Turning at 2,850 rpm, anticlockwise seen from the end away from the motor, inside a cast iron cylinder of 68 mm bore and 65 mm length, this rotor drives the three vanes of a vacuum pump; its axis lies 5 mm off the bore's centre, with 0.05 mm gap at the nearest line and 0.06 mm end play. The vanes are 4 mm thick, 24 mm high and 64.9 mm long, with round tips that follow the bore. Measured outward from the cylinder's ends, needle bearings without inner rings sit from 2 to 18 mm at both ends, their rollers running on 20 mm journals from 3.7 to 16.3 mm; on the drive side, seals for a 15 mm shaft follow from 18.5 to 32.5 mm, then a coupling of 14 mm bore from 35 to 60 mm with a 5 × 5 × 20 mm key. The motor gives 2.5 N m, side load is up to 580 N, and 1,500 are needed a year.

The gap sets the body's diameter, 68 − 2 × 5.05 = 57.9 mm, and the end play its length, 64.94 mm. I turn body and shaft from one bar of C45, because the needles run straight on the journals and this steel can be hardened there. Both are then ground.

The vanes need deep slots. Radial ones would meet the 20 mm journals after 19 mm. Offset 13 mm from the axis, the slots pass the journals by 0.95 mm, so a cutter runs straight through from end to end. They are 24.7 mm deep on the shorter side. A vane moves 11 mm, keeps 12 mm in its slot when furthest out and stays 1.7 mm off the bottom when in. The slots are 4.1 mm wide for free sliding.

The drive end steps from 20 to 15 to 14 mm, so bearing, seals and coupling each slide on. Below the 3 mm keyway, torsion is only about 10 MPa.

CAD program (CadQuery, mm):

```python
"""Rotor. Z is its axis, and the drive end points to -Z.

The origin lies midway between the cylinder's ends, which are at z = 32.5 and -32.5.
"""

import cadquery as cq

BORE, STAGE_L, ECCENTRIC = 68, 65, 5
SEAL_GAP, END_PLAY = 0.05, 0.06
ROTOR_D, ROTOR_L = BORE - 2 * (ECCENTRIC + SEAL_GAP), STAGE_L - END_PLAY
VANES = 3
SLOT_W = 4.1
SLOT_OFFSET = 13  # to the side that leads as the rotor turns, so the vanes' tips trail
JOURNAL_D = 20
JOURNAL_L = 17.5
SEAL_D = 15
SEAL_END = 35
SHAFT_D = 14
SHAFT_END = 60
KEY_W, KEY_L, KEY_DEPTH, KEY_AT = 5, 20, 3, 47.5  # DIN 6885


def rotor_profile():
    """(radius, z) from the outer journal to the coupling's end."""
    body, journal, seal, end = (d / 2 for d in (ROTOR_D, JOURNAL_D, SEAL_D, SHAFT_D))
    face, tip, step, last = ROTOR_L / 2, STAGE_L / 2 + JOURNAL_L, STAGE_L / 2 + SEAL_END, STAGE_L / 2 + SHAFT_END
    return [(journal - 0.8, tip), (journal, tip - 0.8), (journal, face), (body, face),
            (body, -face), (journal, -face), (journal, 0.8 - tip), (journal - 0.8, -tip), (seal, -tip),
            (seal, 1.5 - step), (end, -step), (end, 2 - last), (end - 0.8, -last)]


profile = rotor_profile()
rotor = (
    cq.Workplane("XZ")
    .polyline([(0, profile[0][1]), *profile, (0, profile[-1][1])])
    .close()
    .revolve(360, (0, 0, 0), (0, 1, 0))
)

slot = cq.Workplane("XY").box(ROTOR_D, SLOT_W, STAGE_L).translate((ROTOR_D / 2, SLOT_OFFSET, 0))
for i in range(VANES):
    rotor = rotor.cut(slot.rotate((0, 0, 0), (0, 0, 1), i * 360 / VANES))

keyway = (
    cq.Workplane(cq.Plane(
        origin=(0, SHAFT_D / 2 - KEY_DEPTH, -STAGE_L / 2 - KEY_AT), xDir=(0, 0, 1), normal=(0, 1, 0)
    ))
    .slot2D(KEY_L, KEY_W)
    .extrude(KEY_DEPTH)
)

result = rotor.cut(keyway)
```
